Three servo motors hang on the rear end of a robot's forearm, a face of 484 by 258 mm, and this piece closes that end and carries them; each weighs 22 kg, reaches 290 mm back and has a 155 mm square flange, a 130 mm pilot and four M10 on 165 mm. From the face's centre, x along its length, the middle motor sits at 0, and the outer two must slide between x = ±156 and ±163 to tension belts that pull them inwards with 1,200 N; each of these is clamped from the front by a 140 mm square nut plate, 12 mm thick, drawn outwards by an M6 screw. The forearm has M10 threads at (±96, ±102) and (±160, ±94), and 10 mm dowels at (128, 100) and (−128, −96); 100 a year.

The middle motor drives its shaft directly, so it gets a true 130 mm bore and four M10 threads. The outer two get slots of the same width, 7 mm longer than wide, so that each pilot is still guided sideways while the motor slides.

Their nut plates lie in pockets 14 mm deep in the front face, 2 mm below it, and so never bind on the forearm. The pockets are 148 by 141 mm, which lets the plates slide but not turn. With 25 mm of thickness, 11 mm remains between motor and nut plate. A 7 mm hole through each end wall takes the tensioning screw.

One dowel fits a round hole and the other a slot, so the pair locates the plate without fighting over its spacing.

I mill it from 6061 tooling plate, which is flat and stays so. All three motor seats are cut in one clamping, to keep the shafts parallel.

The model, in CadQuery:

```python
"""Motor plate."""

import math
import cadquery as cq


def corners(x, y):
    return [(x, y), (-x, y), (-x, -y), (x, -y)]


LEAD_IN = 0.6
EDGE_BREAK = 0.5
PLAY = 0.04  # of spigots and sliding shafts, on the diameter
CLEAR = {10: 11}
PILOT = 130
SCREW_CIRCLE = 165
MOTOR_PLATE = (484, 258, 25, 90)  # height, width, thickness, corner
MOTOR_PLATE_SCREWS, MOTOR_PLATE_PINS = corners(96, 102) + corners(160, 94), [(128, 100), (-128, -96)]
MOTOR_SLIDE = (156, 163)
NUT_PLATE, NUT_POCKET = (140, 12, 12, 112), 14  # square, thickness, corner and bore; the depth of its pocket

HEIGHT, WIDTH, THICKNESS, CORNER = MOTOR_PLATE
SLIDE_MIDDLES, SLIDE_LENGTH = [(sum(MOTOR_SLIDE) / 2, 0), (-sum(MOTOR_SLIDE) / 2, 0)], MOTOR_SLIDE[1] - MOTOR_SLIDE[0]
SLOT_DEPTH = THICKNESS - NUT_POCKET + 0.5
MOTOR_SCREWS = corners(SCREW_CIRCLE / 2 / math.sqrt(2), SCREW_CIRCLE / 2 / math.sqrt(2))

plate = (
    cq.Workplane("XY")
    .box(HEIGHT, WIDTH, THICKNESS, centered=(True, True, False))
    .edges("|Z")
    .fillet(CORNER)
    .faces("|Z")
    .edges()
    .chamfer(EDGE_BREAK)
)

nut_pockets = (
    cq.Workplane("XY")
    .pushPoints(SLIDE_MIDDLES)
    .rect(NUT_PLATE[0] + SLIDE_LENGTH + 1, NUT_PLATE[0] + 1)
    .extrude(NUT_POCKET)
    .edges("|Z")
    .fillet(NUT_PLATE[2])
)

jack_hole = cq.Workplane("YZ", origin=(HEIGHT / 2 - 10, 0, NUT_POCKET - NUT_PLATE[1] / 2)).circle(7 / 2).extrude(10)

result = (
    plate.cut(nut_pockets)
    .faces(">Z")
    .workplane(origin=(0, 0, THICKNESS))
    # the motor's seat, with a lead-in
    .cskHole(PILOT, PILOT + 2 * LEAD_IN, 90)
    # slots for the motor's pilot and screws
    .pushPoints(SLIDE_MIDDLES)
    .slot2D(PILOT + SLIDE_LENGTH, PILOT)
    .cutBlind(-SLOT_DEPTH)
    .pushPoints([(x + u, v) for x, _ in SLIDE_MIDDLES for u, v in MOTOR_SCREWS])
    .slot2D(CLEAR[10] + SLIDE_LENGTH, CLEAR[10])
    .cutBlind(-SLOT_DEPTH)
    .pushPoints(MOTOR_SCREWS)
    .hole(10)
    # the plate's own screws and pins
    .pushPoints(MOTOR_PLATE_SCREWS)
    .hole(CLEAR[10])
    .pushPoints(MOTOR_PLATE_PINS[:1])
    .hole(10)
    .pushPoints(MOTOR_PLATE_PINS[1:])
    .slot2D(12, 10 + PLAY, 37)
    .cutBlind(-(THICKNESS + 0.3))
    .cut(jack_hole)
    .cut(jack_hole.mirror("YZ"))
)
```
